Every road wheel of the robot stands off from its bogie plate on one of these posts, which fixes the wheel's distance and carries its load.

With z measured from the plate's outer face:
- The wheel bearing's inner ring, 4 mm bore and 5.6 mm outside, has its face at z 19.5. Nothing may touch the bearing's shield or outer ring.
- The wheel's face lies at z 16. A recess, 9.2 mm across at its narrowest, leads in to the bearing.
- An M4 screw runs through from the wheel side into a sleeve nut, 6 mm across, which comes through the plate and ends at z 6. It is tightened to 1.5 N m.
- At every second wheel the plate has a 6.3 mm slot there instead of a round hole.

The wheel's middle is at z 28.5. Allow 260 N across it in a landing (estimate). The robot is short of mass. 8,000 a year.

260 N at 28.5 mm tips the post with 7.4 N m. The screw clamps with about 1,875 N, and on a 12 mm foot that holds 1,875 × 6 mm = 11 N m, so the post stays seated. The foot also spans the 6.3 mm slot.

At the far end, only the inner ring may be touched. The nose is therefore 5.6 mm across and 4.5 mm long, and the thicker 8.5 mm body begins outside the wheel's face. The root of the nose is the weak place. Landing bends it with about 286 MPa, and the clamp adds 164, together 450. 7075-T6 yields near 500, while 6061 at about 276 would not do, and steel would weigh nearly three times as much.

It is turned from bar, with a 4.1 mm bore for the screw. From the foot, a 6.1 mm bore 6.5 mm deep fits over the sleeve nut. That centres the post, and the nut cannot bottom before the foot is tight.

The model, in CadQuery:

```python
"""Axle post. Its nose bears on the bearing's inner ring only."""

import cadquery as cq

SHEET, BEND_R = 2, 2
DRILL_POINT = 0.3
RAIL_T = 5
RAIL_Y = 40
RAIL_OUT = RAIL_Y + RAIL_T
FLANGE_Y = RAIL_OUT + BEND_R  # inner face of a deck's flange
FLANGE_OUT = FLANGE_Y + SHEET
PLATE_GAP = 2
PLATE_T, PLATE_Y = 4, FLANGE_OUT + PLATE_GAP
PLATE_OUT = PLATE_Y + PLATE_T
TRACK_Y = 83.5
BEARING_W = 4
INNER_RING_D = 5.6
BEARING_Z = 5
AXLE_HOLE = 4.1
SPACER_EDGE = 0.1
POST_D = 8.5
POST_NOSE = 4.5
POST_EDGE = 0.3
AXLE_NUT_D = 6
AXLE_NUT_L = 10
AXLE_NUT_HOLE = AXLE_NUT_D + 0.1
POST_FOOT_D, POST_FOOT_T, POST_PILOT = 12, 2.5, AXLE_NUT_L - PLATE_T + 0.5  # the foot spans the slot, and the nut's sleeve pilots it
POST_L = TRACK_Y - BEARING_Z - BEARING_W - PLATE_OUT

POST_OUTLINE = [(INNER_RING_D / 2 - SPACER_EDGE, POST_L), (INNER_RING_D / 2, POST_L - SPACER_EDGE), (INNER_RING_D / 2, POST_L - POST_NOSE),
                (POST_D / 2, POST_L - POST_NOSE - (POST_D - INNER_RING_D) / 2), (POST_D / 2, POST_FOOT_T), (POST_FOOT_D / 2 - POST_EDGE, POST_FOOT_T),
                (POST_FOOT_D / 2, POST_FOOT_T - POST_EDGE)]
POST_BORE = [(AXLE_NUT_HOLE / 2 + POST_EDGE, 0), (AXLE_NUT_HOLE / 2, POST_EDGE), (AXLE_NUT_HOLE / 2, POST_PILOT),
             (AXLE_HOLE / 2, POST_PILOT + DRILL_POINT * (AXLE_NUT_HOLE - AXLE_HOLE)), (AXLE_HOLE / 2, POST_L)]

result = (
    cq.Workplane("XZ")
    .polyline([*POST_OUTLINE, (POST_FOOT_D / 2, POST_EDGE), (POST_FOOT_D / 2 - POST_EDGE, 0), *POST_BORE])
    .close()
    .revolve(360, (0, 0, 0), (0, 1, 0))
)
```
